On a wet cable reel, something has to keep the drum's hub and a ball bearing apart on their shared shaft, and still let a signal lead out of that shaft.

- Shaft: 12 mm, hollow at this end.
- Hub face: 26 mm across. Bearing face: 31 mm further along. Only the bearing's inner ring, 17.1 mm in outside diameter, may be touched.
- The shaft has a side slot 5 mm wide, from 8.5 to 29.5 mm from the hub face. A 3.5 mm lead with a bare end is threaded out through it and then bends toward the drum.
- Side thrust from a snagged cable: up to 200 N.
- All these parts turn together.
- Ten a year, slid on by hand.

A turned ring does the job: 31 mm long, faced square at both ends, with a 12.1 mm bore that slides over the shaft. Its outside is 17 mm, so it presses on the bearing's inner ring and stays off the seal. Stainless 316 suits the wet shaft and cannot creep as plastic would.

The lead leaves through a milled slot on one side, 5 mm wide like the shaft's, and 25 mm long. It starts 3 mm from the hub, well before the shaft's slot, which gives the lead room to bend back toward the drum. The two slots overlap for 19.5 mm.

A closed ring of 3 mm stays at each end, so both faces bear all round. Beside the slot about 100 mm² of steel is left, and 200 N makes 2 MPa. The bore has a 0.5 mm lead-in at each end.

CAD program (CadQuery, mm):

```python
"""Lead spacer."""

import cadquery as cq

FLANGE_T = 5
DRUM_HALF = 86
LEAD_SLOT_W = 5
CHEEK_Y = 122  # inner face
FLANGE_Y = DRUM_HALF + FLANGE_T
SPACER_D, SPACER_BORE, SPACER_SLOT = 17, 12.1, 25

NEAR_SPACER_L = CHEEK_Y - FLANGE_Y


def spacer(length, lead=0.5):
    """A ring with a lead-in at each end of its bore."""
    return (
        cq.Workplane("XY")
        .circle(SPACER_D / 2)
        .circle(SPACER_BORE / 2)
        .extrude(length)
        .edges(cq.selectors.RadiusNthSelector(0))
        .chamfer(lead)
    )


slot = (
    cq.Workplane("YZ")
    .center(0, NEAR_SPACER_L / 2)
    .slot2D(SPACER_SLOT, LEAD_SLOT_W, 90)
    .extrude(SPACER_D)
)

result = spacer(NEAR_SPACER_L).cut(slot)
```
